We need the lifting point on top of an underwater vehicle, 12 a year. Take the float's crown as height zero and measure fore and aft from the middle of the lift.

- It stands on two stainless foot plates, 8 mm thick, that reach from 85 to 152 mm each way. Each is held down by an M10 bolt at 135 mm, whose head must take a 24 mm wide socket.
- Between the feet it crosses a 182 mm well, through which a thruster pumps water up and down. Block as little of it as you can.
- The davit's shackle has a pin of up to 20 mm and pulls straight up in the middle with 3,060 N.
- About 65 mm aft hangs the tether's own shackle, of 7 mm wire. Its eye, 16 mm wide and 7.8 thick, has to be threaded through.

It lives in sea water and spray, and ropes rub on it.

A plate on edge shows the thruster only its thickness, and all its depth works against bending. I laser cut it from 8 mm 316, weld it to the feet and polish it afterwards, for the salt and the ropes.

Each bolt carries 1,530 N, so the middle sees 1,530 × 135 = 207 N m. The plate is 50 mm deep there with a 24 mm eye, which leaves 13 mm above and below: 72 MPa, with the edges rounded. Towards the ends it tapers with the moment. At the feet's inner ends it is at least 26 mm deep and has 88 MPa, well under the 205 MPa or so at which 316 yields.

The plate ends at 118 mm, 17 mm short of each bolt's centre, so the socket goes on. The tether's slot is 24 × 12 mm, which passes the shackle's eye, with 12 mm of metal over it. The upper corners are rounded for the ropes. A rope that crosses the plate would still chafe on edges left square along both faces, so along the top and round both openings they are ground to a 2 mm radius before the polishing. The bottom edges stay square: their ends are welded to the feet, and between the feet they face the well, so lead no rope under the plate.

The model, in CadQuery:

```python
"""Lift bail. A flat plate that stands on edge across the well: x aft, y up."""

import cadquery as cq

BAIL_T = 8
BAIL_END = 118
BAIL_RISE = 58
BAIL_KNEE = 21
BAIL_EDGE_R = 2  # ropes chafe on square edges
SLING_EYE, SHACKLE_Y, SHACKLE_SLOT, SHACKLE_BAR = (33, 24), 65, (24, 27, 39), 12  # height and diameter; place; length, floor and roof; the metal over it

(height, eye), (slot, floor, roof) = SLING_EYE, SHACKLE_SLOT
near, far = SHACKLE_Y + 4.5 - slot, SHACKLE_Y + 4.5  # the shackle lies at the slot's aft end

corners = [
    (-BAIL_END, BAIL_T, 0),
    (BAIL_END, BAIL_T, 0),
    (BAIL_END, BAIL_KNEE, 6),
    (far + SHACKLE_BAR, roof - 3, 4),
    (far + SHACKLE_BAR, roof + SHACKLE_BAR, 12),
    (near, roof + SHACKLE_BAR, 20),
    (eye, BAIL_RISE, 40),
    (-eye, BAIL_RISE, 60),
    (-BAIL_END, BAIL_KNEE, 6),
]
bail = cq.Workplane("XY").polyline([(x, y) for x, y, r in corners]).close().extrude(BAIL_T)
for x, y, r in corners:
    if r:
        bail = bail.edges(cq.selectors.NearestToPointSelector((x, y, BAIL_T / 2))).fillet(r)

bail = bail.faces(">Z").workplane(origin=(0, height, BAIL_T)).hole(eye)

shackle_slot = (
    cq.Workplane("XY")
    .center((near + far) / 2, (floor + roof) / 2)
    .rect(slot, roof - floor)
    .extrude(BAIL_T)
    .edges("|Z")
    .fillet(4)
)
bail = bail.cut(shackle_slot)

bail = bail.faces("|Z").edges("not <Y").fillet(BAIL_EDGE_R)  # all but the bottom edges, whose ends are welded to the feet

result = bail
```
